- Closes the rear of a servo motor and carries the rear bearing, the holding brake and the encoder. 20,000 a year.
- Datum: the face that meets the housing, z rearward, centred on the shaft.
- Housing: 76 mm square with grooved corners, 70.5 mm bore, M4 threads at (±21, ±33).
- Encoder cover: meets the plate at z = 5, with a 68 mm bore 5.5 deep; M3 screws at (±32, ±21) reach 4.5 mm in.
- Bearing 32 x 10 mm, from z = -6 to 4. It must slide axially; a wave washer, 2 mm high as fitted, pushes it forward with 89 N.
- Brake: seats at z = -7, with a 38 mm recess 2.2 deep; M3 threads at radius 26, at 30°, 150° and 270°.
- Encoder: seats at z = 8, with an 18 mm pilot 2 long; M3 screws at (±27, 0).
- Loads: 87 N radial on the bearing, 3.7 N m from the brake.
- Both outer joints must be watertight to IP67.

Three units have to share one axis, so their seats belong in one piece. Die-cast A380 gives the bosses and ribs cheaply. The casting carries about 0.5 mm of stock where spigots and seats are turned.

- The bearing seat is 32.02 mm, so the outer ring can slide. Its floor at z = 6 leaves the washer its 2 mm.
- Spigots of 70.46 and 67.96 mm, each 5 mm long, centre housing and cover with 0.04 mm of play. Each has a groove 2 mm wide that leaves 1.15 mm for a 1.5 mm O-ring, squeezed by 23%.
- The web is 4 mm thick. Three posts rise from it to the brake's seat at z = -7, tied by ribs to the bearing boss and the spigot, so the brake's screws clamp on solid metal.
- The boss runs on to z = -9 as a 37.96 mm pilot for the brake.
- Two pads lift the encoder's screws to z = 8 and give them 7 mm of thread.

The model, in CadQuery:

```python
"""Rear plate."""

from math import cos, radians, sin
import cadquery as cq

FRAME = 76
GROOVE_WALL, GROOVE_ROOT_R, GROOVE_LIP = 26.5, 5.5, 3  # the corner grooves let a key reach the mounting bolts
FLANGE_T = 8
HOUSING_L = 138
PLATE_T = 5
PLATE_AT = FLANGE_T + HOUSING_L
FLANGE_DRAFT = 1.5
STOCK, CAST_R, LEAD_IN, SPIGOT_PLAY = 0.5, 0.5, 0.5, 0.04  # on cast faces; in cast corners; at mouths; off a spigot's diameter
REGISTER_D = 68
BRAKE_ROOM_D = 70.5
SPIGOT_L = 5
GLAND_DEPTH = 1.15
GLAND_W = 2
GLAND_FROM_END = 1.5
TIE_X = 21
TIE_Y = 33
COVER_SCREW_X = 32
COVER_SCREW_Y = 21
CLEARANCE_D = {2: 2.4, 3: 3.4, 4: 4.5}
REAR_BEARING = (12, 32, 10, 18.4)
REAR_BEARING_AT = 140
WAVE_GAP = 2
FLOAT_PLAY = 0.02
YOKE_AT = 119
YOKE_L = 20
BRAKE_PILOT_D, BRAKE_PILOT_L = 38, 2
BRAKE_MOUNT_R = 26
BRAKE_BOLT_ANGLE = 30
ENCODER_AT = 154
BASE_PILOT_D = 18
EAR_R = 27
EAR_W = 7
SEAT_D = 62


def polar(radius, angle):
    return radius * cos(radians(angle)), radius * sin(radians(angle))


def turn(point, angle):
    a = radians(angle)
    return (point[0] * cos(a) - point[1] * sin(a), point[0] * sin(a) + point[1] * cos(a), *point[2:])


def corners(x, y):
    return [(x, y), (-x, y), (-x, -y), (x, -y)]


TIES = corners(TIE_X, TIE_Y)
COVER_SCREWS = corners(COVER_SCREW_X, COVER_SCREW_Y)
BRAKE_ANGLES = [BRAKE_BOLT_ANGLE + 120 * k for k in range(3)]
BRAKE_MOUNTS = [polar(BRAKE_MOUNT_R, a) for a in BRAKE_ANGLES]
EARS = [(EAR_R, 0), (-EAR_R, 0)]


def outline(points):
    """A closed outline through (x, y) or (x, y, corner radius)."""
    sketch = cq.Sketch().polygon([p[:2] for p in points + points[:1]])
    for x, y, radius in (p for p in points if len(p) > 2):
        sketch = sketch.reset().vertices(cq.selectors.NearestToPointSelector((x, y, 0))).fillet(radius)
    return sketch.reset()


def revolved(points):
    """An outline of (radius, z), revolved about z."""
    return cq.Workplane("XZ").placeSketch(outline(points)).revolve(360, (0, 0, 0), (0, 1, 0))


def frame_corners():
    """The square frame with a groove in each corner."""
    half, wall = FRAME / 2, GROOVE_WALL
    quarter = [(half, wall - GROOVE_LIP), (half - GROOVE_LIP, wall), (wall, wall, GROOVE_ROOT_R), (wall, half - GROOVE_LIP), (wall - GROOVE_LIP, half)]
    return [turn(p, 90 * k) for k in range(4) for p in quarter]


def gland(diameter, middle):
    """An O-ring's groove in a spigot."""
    root, rim = diameter / 2 - GLAND_DEPTH, diameter / 2 + 1
    return revolved([(root, middle - GLAND_W / 2), (rim, middle - GLAND_W / 2), (rim, middle + GLAND_W / 2), (root, middle + GLAND_W / 2)])


def circles(points, diameter, z=0):
    return cq.Workplane("XY", origin=(0, 0, z)).pushPoints(points).circle(diameter / 2)


def inside_corners(part):
    """The sharp concave edges of a casting."""
    found = []
    for edge in part.Edges():
        faces = edge.ancestors(part, "Face").Faces()
        if len(faces) != 2:
            continue
        middle = edge.positionAt(0.5)
        a, b = (face.normalAt(middle).normalized() for face in faces)
        # a step out of one face and into the other stays in the metal only at a concave edge
        if a.cross(b).Length > 0.5 and part.isInside(middle + (a - b) * 0.01):
            found.append(edge)
    return found


PLATE_GLAND = SPIGOT_L - GLAND_FROM_END - GLAND_W / 2  # from the foot of either spigot
BRAKE_SEAT = YOKE_AT + YOKE_L - PLATE_AT  # these four from the rear plate's front face
REAR_BOSS_END = BRAKE_SEAT - BRAKE_PILOT_L
REAR_SEAT_FLOOR = REAR_BEARING_AT + REAR_BEARING[2] + WAVE_GAP - PLATE_AT
ENCODER_SEAT = ENCODER_AT - PLATE_AT
PLATE_WEB_FRONT = 1


def plate_casting():
    """Origin on the finished face that meets the housing; the casting's stock stands in front of it."""
    front, back, seat, web = -STOCK, PLATE_T + STOCK, REAR_BEARING[1] / 2, PLATE_WEB_FRONT
    fore, aft, pilot = BRAKE_ROOM_D / 2 + STOCK, REGISTER_D / 2 + STOCK, BRAKE_PILOT_D / 2 + STOCK
    casting = (
        cq.Workplane("XY", origin=(0, 0, front))
        .placeSketch(outline(frame_corners()))
        .extrude(back - front, taper=FLANGE_DRAFT)
        .cut(cq.Workplane("XY").cylinder(4 * PLATE_T, aft - 1))
    )
    casting = casting.union(revolved([
        (seat - 0.3, REAR_BOSS_END - STOCK), (pilot, REAR_BOSS_END - STOCK), (pilot + 0.6, web, 1.2), (31.6, web, 1.2), (32, -SPIGOT_L - STOCK),
        (fore, -SPIGOT_L - STOCK), (fore + 0.2, front), (aft + 0.2, back), (aft, back + SPIGOT_L), (SEAT_D / 2 - 0.4, back + SPIGOT_L),
        (SEAT_D / 2 - 0.8, PLATE_T, 0.8), (19.3, PLATE_T, 1), (19, ENCODER_SEAT + STOCK), (BASE_PILOT_D / 2 - 0.4, ENCODER_SEAT + STOCK),
        (BASE_PILOT_D / 2 - 0.7, REAR_SEAT_FLOOR - STOCK), (seat - 0.95, REAR_SEAT_FLOOR - STOCK, 0.8)]))
    # three posts for the brake, tied to boss and spigot
    posts = (
        cq.Workplane("XY", origin=(0, 0, web + 1))
        .polarArray(BRAKE_MOUNT_R, BRAKE_BOLT_ANGLE, 360, 3)
        .circle(3.9)
        .extrude(BRAKE_SEAT - STOCK - web - 1, taper=2.5)
    )
    ribs = (
        cq.Workplane("XY", origin=(0, 0, web + 1))
        .polarArray(BRAKE_MOUNT_R, BRAKE_BOLT_ANGLE, 360, 6)
        .rect(15, 3.2)
        .extrude(-6, taper=3)
    )
    # two pads for the encoder's ears
    pads = (
        cq.Workplane("XY", origin=(0, 0, PLATE_T - 1))
        .placeSketch(
            cq.Sketch()
            .rarray(2 * EAR_R + 2.5, 1, 2, 1)
            .rect(EAR_W + 2.5, EAR_W + 0.6)
            .reset()
            .vertices()
            .fillet(2)
            .reset()
        )
        .extrude(ENCODER_SEAT + STOCK - PLATE_T + 1, taper=4)
    )
    casting = casting.union(posts).union(ribs).union(pads)
    return casting.newObject(inside_corners(casting.solids().val())).fillet(CAST_R)


seat, centre, pilot, far = (REAR_BEARING[1] + FLOAT_PLAY) / 2, BASE_PILOT_D / 2, (BRAKE_PILOT_D - SPIGOT_PLAY) / 2, FRAME
fore, aft, aft_end = (BRAKE_ROOM_D - SPIGOT_PLAY) / 2, (REGISTER_D - SPIGOT_PLAY) / 2, PLATE_T + SPIGOT_L
turning = revolved([
    (0, -20), (far, -20), (far, 0), (fore, 0), (fore, LEAD_IN - SPIGOT_L), (fore - LEAD_IN, -SPIGOT_L), (31, -SPIGOT_L), (31, BRAKE_SEAT),
    (pilot, BRAKE_SEAT), (pilot, REAR_BOSS_END + LEAD_IN), (pilot - LEAD_IN, REAR_BOSS_END), (seat + LEAD_IN, REAR_BOSS_END),
    (seat, REAR_BOSS_END + LEAD_IN), (seat, REAR_SEAT_FLOOR), (centre, REAR_SEAT_FLOOR), (centre, ENCODER_SEAT - LEAD_IN),
    (centre + LEAD_IN, ENCODER_SEAT), (SEAT_D / 2, ENCODER_SEAT), (SEAT_D / 2, aft_end), (aft - LEAD_IN, aft_end), (aft, aft_end - LEAD_IN),
    (aft, PLATE_T), (far, PLATE_T), (far, 20), (0, 20)])
plate = (
    plate_casting()
    .cut(turning)
    .cut(gland(BRAKE_ROOM_D, -PLATE_GLAND))
    .cut(gland(REGISTER_D, PLATE_T + PLATE_GLAND))
    .cut(circles(TIES, CLEARANCE_D[4]).extrude(PLATE_T))
    .cut(circles(BRAKE_MOUNTS, CLEARANCE_D[3], BRAKE_SEAT).extrude(PLATE_T - BRAKE_SEAT))
    .cut(circles(COVER_SCREWS + EARS, 3).extrude(ENCODER_SEAT))
)

result = plate
```
